Design the long fin under the tail of a robot fish. Coordinates: x back from the snout, z up. The belly runs through (350, 28.5), (400, 39), (450, 54), (475, 66), (495, 80) and (508, 87).

The fin is held in the middle plane by two slots between shell halves, each about 12 mm deep from the belly. The front slot, x 368.4 to 390.6, is 3.8 mm wide, with 4.4 mm pegs at (374, 38.5) and (383, 40.5). The rear one, x 424.8 to 457.2, is 3.0 mm wide, with the same pegs at (430, 53.5), (444, 58) and (451.5, 61.5).

Between them, at x 404, an upright joint swings the rear shell up to 35 degrees each way, about twice a second. Behind x 465 the belly belongs to two more shells, which swing over the fin on upright joints at x 466 (35 degrees each way) and x 504 (30 degrees). The fin must follow without loading the joint. Stay above z -10, and below the tail fin's edge from (532, 88) to (556, 70). Pool water; 100 a year.

The fin has to be its own hinge. Between its two tongues 35 mm of it is free; bent by 35 degrees that is a radius of 57 mm, and a 4 mm thick sheet then stretches by 2 / 57 = 3.5 % at its faces. The joint lies 3.5 mm ahead of the middle of that length, so the bend is about 1.6 times as sharp at the front tongue, and the stretch there 5.6 %. That is still little for silicone, and a simple two-part press mould suits 100 a year.

Both tongues are 3 mm thick and 11.5 mm deep. The rear one fits its slot, with 4.5 mm holes on the 4.4 mm pegs. The front one has 0.4 mm of play on each face and 5.3 mm holes, so that it can shift as the fin bends.

The blade follows the belly at a gap of 0.8 mm and thins from about 4 mm there to as little as 2.9 at the rim, so the edge trails softly. Flutes 4 mm wide and 0.85 mm deep, 8 mm apart on both faces, leave rays that lean back as on the living fish.

The model, in CadQuery:

```python
"""Anal fin, drawn flat: y here is the brief's z, and z runs across the fish.
Held in the shells ahead of and behind the joint at x 404; the 35 mm between its tongues bend with it."""

import math
import cadquery as cq

BODY_ROWS = [
    (0, 2, 134, 138, 2, 2, 136), (1, 5, 130.5, 141, 2, 2, 136), (3, 8, 126, 143.5, 2, 2, 135.5), (8, 12, 116, 147, 2.1, 2, 134),
    (15, 15.5, 104, 149.5, 2.2, 2, 132), (25, 19.5, 92, 152, 2.3, 2, 129), (45, 26, 73, 156.5, 2.4, 2, 124),
    (66, 32.5, 59, 162, 2.4, 2.1, 120), (87, 37.5, 49.5, 167, 2.4, 2.1, 118), (118, 42, 41.5, 172, 2.4, 2.1, 117),
    (160, 45, 33, 177.5, 2.3, 2.1, 116), (200, 45, 28.5, 182.5, 2.2, 2, 116), (250, 43, 26, 186.5, 2.2, 2, 116),
    (300, 40, 26, 189, 2.2, 2, 117), (350, 36, 28.5, 190, 2.3, 2, 118), (400, 32, 39, 188.5, 2.4, 2.1, 118),
    (450, 26.5, 54, 178.5, 2.5, 2.3, 118), (475, 23.2, 66, 170.5, 2.6, 2.5, 118), (495, 19.6, 80, 158, 2.7, 2.7, 118),
    (508, 16.8, 87, 151.5, 2.7, 2.7, 118), (526, 12, 88.5, 148, 2.6, 2.6, 118), (540, 7.6, 84, 152, 2.6, 2.6, 118),
    (562, 3.6, 74, 162, 2.6, 2.6, 118),
]
TONGUE_T = 3
FRONT_TONGUE_PLAY = 0.4
ANAL_FRONT_SCREWS, ANAL_SCREWS, ANAL_PEG = [(374, 38.5), (383, 40.5)], [(444, 58), (451.5, 61.5)], (430, 53.5)
SPIGOT_D = 4.4
FIN_GAP, FLUTE_DEPTH = 0.8, 0.85
ANAL_EDGES = [[(359, 28), (373, 14), (388, 3)], [(388, 3), (417, 0), (458, 6), (499, 21), (529, 43), (542, 66), (539, 76), (532, 82.5)]]
FIN_BASE_END = 508  # here the fin's base leaves the belly
ANAL_FRONT_TONGUE = (369, 390)
ANAL_TONGUE = (425, 457)
TONGUE_DEPTH = 11.5
ANAL = dict(thick=((440, 52), 4), thin=((460, 0), 2.8), ray_angle=-36, ray_pitch=8, flute=0.5, rays=19, first_ray=(360, 22))


def row_slopes():
    rates = [[(v - u) / (b[0] - a[0]) for u, v in zip(a[1:], b[1:])] for a, b in zip(BODY_ROWS, BODY_ROWS[1:])]
    return [rates[0], *([2 * p * q / (p + q) if p * q > 0 else 0 for p, q in zip(a, b)] for a, b in zip(rates, rates[1:])), rates[-1]]


def station(x):
    """The row at x, on curves that pass through the given rows and never overshoot them."""
    k = min(max(sum(row[0] <= x for row in BODY_ROWS) - 1, 0), len(BODY_ROWS) - 2)
    h = BODY_ROWS[k + 1][0] - BODY_ROWS[k][0]
    t = (x - BODY_ROWS[k][0]) / h
    slopes = row_slopes()
    return [(1 + 2 * t) * (1 - t) ** 2 * a + t * (1 - t) ** 2 * h * p + t * t * (3 - 2 * t) * b + t * t * (t - 1) * h * q
            for a, b, p, q in zip(BODY_ROWS[k][1:], BODY_ROWS[k + 1][1:], slopes[k], slopes[k + 1])]


def outline(sides):
    """A closed wire of curves or lines through the given points; a line closes it."""
    wire = cq.Workplane("XY").moveTo(*sides[0][0])
    for side in sides:
        wire = wire.spline(side[1:], includeCurrent=True) if len(side) > 2 else wire.lineTo(*side[1])
    return wire.close()


def tongue_outline(span):
    """A tongue of the anal fin, from inside the fin into its shell."""
    xs = [span[0], sum(span) / 2, span[1]]
    ridge = [station(x)[1] for x in xs]
    outer = [(x, z - (FIN_GAP + 0.6)) for x, z in zip(xs, ridge)]
    inner = [(x, z + TONGUE_DEPTH) for x, z in zip(xs, ridge)][::-1]
    return outline([outer, [outer[-1], inner[0]], inner])


x0 = ANAL_EDGES[0][0][0]
base = [(x, station(x)[1] - FIN_GAP) for x in (FIN_BASE_END + (x0 - FIN_BASE_END) * k / 16 for k in range(17))]

# the blade thins toward its rim
(start, thick), (end, thin) = ANAL["thick"], ANAL["thin"]
way = (cq.Vector(*end) - cq.Vector(*start)).normalized()
fall = (thick - thin) / 2 / math.dist(start, end)
reach = 150
inner_half, rim_half = thick / 2 + fall * reach, thick / 2 - fall * reach
wedge = (
    cq.Workplane(cq.Plane(origin=(*start, 0), xDir=way, normal=way.cross(cq.Vector(0, 0, 1))))
    .polyline([(-reach, -inner_half), (reach, -rim_half), (reach, rim_half), (-reach, inner_half)])
    .close()
    .extrude(200, both=True)
)
fin = (
    outline([*ANAL_EDGES, [ANAL_EDGES[-1][-1], base[0]], base])
    .extrude(2 * thick, both=True)
    .intersect(wedge)
)

# flutes on both faces leave its rays standing
angle = math.radians(ANAL["ray_angle"])
ray = cq.Vector(math.cos(angle), math.sin(angle), 0)
across = cq.Vector(-math.sin(angle), math.cos(angle), 0)
width = ANAL["flute"] * ANAL["ray_pitch"]
depth = min(FLUTE_DEPTH, width / 4)
radius = width**2 / (8 * depth) + depth / 2
length = 20 + 175
for k in range(ANAL["rays"]):
    point = cq.Vector(*ANAL["first_ray"]) + across * (k * ANAL["ray_pitch"]) - ray * 20
    height = thick / 2 - fall * (point - cq.Vector(*start)).dot(way) - depth + radius
    flute = (
        cq.Workplane(cq.Plane(origin=(point.x, point.y, height), xDir=(0, 0, 1), normal=ray))
        .circle(radius)
        .workplane(offset=length)
        .center(-fall * length * ray.dot(way), 0)
        .circle(radius)
        .loft()
    )
    fin = fin.cut(flute).cut(flute.mirror("XY"))

tongues = [(ANAL_FRONT_TONGUE, ANAL_FRONT_SCREWS, FRONT_TONGUE_PLAY), (ANAL_TONGUE, [*ANAL_SCREWS, ANAL_PEG], 0)]
for span, holes, play in tongues:
    fin = fin.union(tongue_outline(span).extrude(TONGUE_T / 2, both=True))
    fin = fin.cut(
        cq.Workplane("XY").pushPoints(holes).circle((SPIGOT_D + 0.1) / 2 + play).extrude(2 * TONGUE_T, both=True)
    )

result = fin
```
